The spindle of a dividing head runs in a taper bearing, and this nut draws it back to take out the end play, then must stay exactly where it was set. It turns with the spindle on an M60 x 1.5 thread, and its front face, the datum, runs in oil under 30 rpm on a bronze washer of 70.1 mm bore and 80 mm outside, with about 400 N along the axis. The spindle's thread is full from 2.5 to 8.5 mm behind the datum. An index wheel fitted afterwards covers it with a hollow 82 mm across, whose floor is 10 mm behind the datum, so it's set and secured from behind and from the side before the wheel goes on; 1,000 are needed a year.

Fine setting and a sure lock in little room are the task; 400 N is nothing for an M60 thread. I turn the nut from C45 and blacken it. At 80 mm outside it covers the whole washer and clears the wheel's hollow by 1 mm all round. At 9 mm thick it has six turns of thread, four of them on the spindle's full thread, and stays 1 mm off the hollow's floor.

It's set from behind, so four 4 mm holes, 5 mm deep, in the rear face take a pin spanner. They sit on a 70 mm circle, in the middle of the ring, with 3 mm of metal on each side. An M4 thread runs in radially, 5 mm from the running face, for a soft-tipped screw that locks on the spindle's thread without marking it. The pin holes are turned 45° away from that screw.

CAD program (CadQuery, mm):

```python
"""Adjusting nut. Its face on z = 0 runs on the thrust washer, and takes the end play out of the bearing."""

import cadquery as cq

ADJUSTER, PIN_HOLES, LOCK_M, LOCK_Z = (60, 80, 9), (4, 5), 4, 5  # adjusting nut M60 x 1.5, its holes for a pin spanner and its lock screw


def drilled(d, depth):
    """Blind hole down from z = 0 with the drill's point."""
    return (
        cq.Workplane("XZ")
        .polyline([(0, 0), (d / 2, 0), (d / 2, -depth), (0, -depth - 0.3 * d)])
        .close()
        .revolve(360, (0, 0, 0), (0, 1, 0))
    )


ADJUSTER_R = ADJUSTER[0] / 2


def make_ring(bore, outside, thickness):
    return cq.Workplane("XY").circle(outside / 2).circle(bore / 2).extrude(thickness)


LOCK_SCREW = (
    cq.Workplane("YZ", origin=(ADJUSTER[1] / 2, 0, LOCK_Z))
    .circle(LOCK_M / 2)
    .extrude(-ADJUSTER_R)
)

pin_hole = drilled(*PIN_HOLES).val()
pin_holes = (
    cq.Workplane("XY", origin=(0, 0, ADJUSTER[2]))
    .polarArray(sum(ADJUSTER[:2]) / 4, 45, 360, 4)
    .eachpoint(lambda loc: pin_hole.moved(loc), True)
)

nut = make_ring(*ADJUSTER).cut(pin_holes).cut(LOCK_SCREW)

result = nut
```
